We set the height of a stack of fixed magnet rings with a nut, and through it the lift on a 60,000 rpm rotor. Please design that nut; we need 1,500 a year.

It runs on an M14 × 1 stainless post hanging from the pump's casing. Measured down from the casing's lower face there, the post's thread ends at 23 mm, the top magnet ring (16 mm bore, 21 mm outside) lies at 23.65 mm, and the nut must move it 0.7 mm either way. A spring presses the rings up against the nut with 150 N, or 200 N at the lowest setting.

The rotor spins round it: magnets bored to 22 mm reach up to 23.5 mm, and a flange bored to 23 mm reaches up to 14 mm. The fitter comes in from above, through windows in the casing, with a thin spanner. A 7 mm lock nut follows on top. It works in high vacuum.

The seat of this nut lies almost 10 mm down inside the spinning flange, where no spanner reaches. So I make it a sleeve 15 mm high. Its two flats, 19 mm across, fill the top 5 mm and begin 0.35 mm above the flange at the middle setting. The lock nut then ends 1.65 mm under the casing, which still leaves room to raise everything by 0.7 mm.

The outside is 21 mm, like the magnets it presses on. That keeps 0.5 mm from the turning magnets and 1 mm from the flange.

M14 × 1 gives 1 mm a turn, so a tenth of a turn shifts the magnets by 0.1 mm.

I turn it from 6061, which is not magnetic and goes bare into the vacuum. The spring asks little of the thread: at the lowest setting 13.65 mm of the nut is on it, and 200 N on that is under 1 MPa of shear (200 / (π × 13 × 13.65 / 2)).

CAD program (OpenSCAD, mm):

```openscad
// Magnet nut, upright as fitted. z = 0 is its lower face, which presses on the
// top magnet ring, 23.65 below the casing's lower face at the middle setting.

$fn = 96;

EDGE = 0.3;  // break on turned edges
FIXED_RING = [16, 21, 4];
POST_THREAD = 14;
POST_NUT_H = 15;
POST_NUT_FLATS = 19;
FLATS_H = 5;
eps = 0.01;

// A turned ring with its square corners broken.
module ring(bore, outside, height, edge = EDGE) {
    r1 = bore / 2;
    r2 = outside / 2;
    rotate_extrude()
        polygon([
            [r1 + edge, 0], [r2 - edge, 0],
            [r2, edge], [r2, height - edge],
            [r2 - edge, height], [r1 + edge, height],
            [r1, height - edge], [r1, edge]
        ]);
}

// What a mill takes off for two spanner flats.
module flats(across, start, height) {
    for (side = [-1, 1])
        translate([-20, side * (across / 2 + 5) - 5, start])
            cube([40, 10, height]);
}

difference() {
    ring(POST_THREAD, FIXED_RING[1], POST_NUT_H);
    flats(POST_NUT_FLATS, POST_NUT_H - FLATS_H, FLATS_H + eps);
}
```
